This is the long wall of a flat vacuum chamber in a robot gripper. Datum: the wall's inner face, at mid-length and mid-height; x along, y outward, z up.

- Lid (10 mm) and floor (12 mm) rest on the wall at z = ±15 and reach out to y = 6.
- A 3 mm sponge cord seals each of them at y = 3.
- Corner pieces meet the ends at x = ±211. Their M4 screws enter at y = 4: z = 3 and -9 at the +x end, z = -3 and 9 at the other.
- Four M4 x 16 cap screws with 7 x 1 mm seals come from outside at z = 0. Those at x = ±6 hold cross struts, those at x = 104 and 116 a block.
- Outside pressure is up to 50 kPa above the chamber's.
- The section must also serve shorter walls and other gripper sizes.
- 200 a year.

Because other walls share the section, an extrusion die pays, and every length needs only sawing, drilling and tapping. I use 6063-T6.

The wall is 11 mm thick. Two ledges 30 mm apart carry the plates, each with a groove 3.2 mm wide and 2 mm deep that squeezes the cord by a third. Outside the ledges, lips rise to z = ±25 beside the plates' edges, with 0.3 mm of play. They taper to 1.2 mm along a crowned outer slope.

At 50 kPa the wall carries 0.05 MPa x 30 mm = 1.5 N/mm. Taken as a 30 x 11 mm bar pinned at corner and strut, it bends about 0.15 mm, so the lips stay off the plates.

Each end has two M4 threads 12 mm deep. The four counterbores are 7.5 mm wide and 5 mm deep: 4 mm for the head and 1 mm for its seal, with 6 mm of wall left beneath.

CAD program (CadQuery, mm):

```python
"""Long side."""

import math
import cadquery as cq

LENGTH = 440
CHAMBER_H, SIDE_H, WALL = 30, 50, 11
LEDGE = 6  # the plates lap the wall by this
LIP_PLAY, LIP_TIP = 0.3, 1.2
FLAT_H, SLOPE_R = 26, 40
GROOVE_AT = 3
GROOVE_W = 3.2
GROOVE_DEPTH = 2
CORNER_X = 14
END_SCREW_AT = 4  # from the wall's inner face
END_SCREW_Z = (3, -9)  # turned over at the other end, so that the screws of two sides cross in a corner
END_THREAD = 12
PAIR = 12  # between the two screws of a side block, and between the struts
SIDE_SEAL_T = 1
BLOCK_X = 110
PITCH = {3: 0.5, 4: 0.7, 5: 0.8, 6: 1}
CORE = {3: 2.5, 4: 3.3, 5: 4.2, 6: 5}
CLEAR = {3: 3.4, 4: 4.5, 5: 5.5, 6: 6.6}
COUNTERBORE, COUNTERBORE_DEPTH = 7.5, 4
DRILL_POINT = 118
INNER_X = LENGTH / 2 - LEDGE
LONG_SIDE = 2 * (INNER_X + WALL - CORNER_X)
SIDE_SCREWS = [x + s * PAIR / 2 for x in (0, BLOCK_X) for s in (-1, 1)]


def drill_depth(size, thread):
    return thread + 3 * PITCH[size]


def drill_point(diameter):
    return diameter / 2 / math.tan(math.radians(DRILL_POINT / 2))


def blind_thread(size, thread):
    """A tapped hole from the origin along -X, with the core drilled three pitches deeper."""
    core, depth = CORE[size], drill_depth(size, thread)
    return (
        cq.Workplane("XY")
        .polyline([
            (0, 0),
            (0, size / 2),
            (-thread, size / 2),
            (-thread, core / 2),
            (-depth, core / 2),
            (-depth - drill_point(core), 0),
        ])
        .close()
        .revolve(360, (0, 0), (1, 0))
    )


def bulge(back):
    """The outside of the frame: an upright flat between two crowned slopes, filled in as far as back."""
    tip = LEDGE + LIP_PLAY + LIP_TIP
    return (
        cq.Workplane("YZ")
        .moveTo(back, -SIDE_H / 2)
        .lineTo(back, SIDE_H / 2)
        .lineTo(tip, SIDE_H / 2)
        .radiusArc((WALL, FLAT_H / 2), SLOPE_R)
        .lineTo(WALL, -FLAT_H / 2)
        .radiusArc((tip, -SIDE_H / 2), SLOPE_R)
        .close()
    )


length = LONG_SIDE
screws = SIDE_SCREWS

ledges = (
    cq.Workplane("YZ")
    .pushPoints([(0, SIDE_H / 2), (0, -SIDE_H / 2)])
    .rect(2 * (LEDGE + LIP_PLAY), SIDE_H - CHAMBER_H)
    .extrude(length / 2, both=True)
)
grooves = (
    cq.Workplane("YZ")
    .pushPoints([(GROOVE_AT, CHAMBER_H / 2), (GROOVE_AT, -CHAMBER_H / 2)])
    .rect(GROOVE_W, 2 * GROOVE_DEPTH)
    .extrude(length / 2, both=True)
)
bar = bulge(0).extrude(length / 2, both=True).cut(ledges).cut(grooves)

for z in END_SCREW_Z:
    hole = blind_thread(4, END_THREAD).translate((length / 2, END_SCREW_AT, z))
    bar = bar.cut(hole).cut(hole.rotate((0, 0, 0), (0, 1, 0), 180))

result = (
    bar.copyWorkplane(cq.Workplane("ZX", origin=(0, WALL, 0)))
    .pushPoints([(0, x) for x in screws])
    .cboreHole(CLEAR[4], COUNTERBORE, COUNTERBORE_DEPTH + SIDE_SEAL_T)
)
```
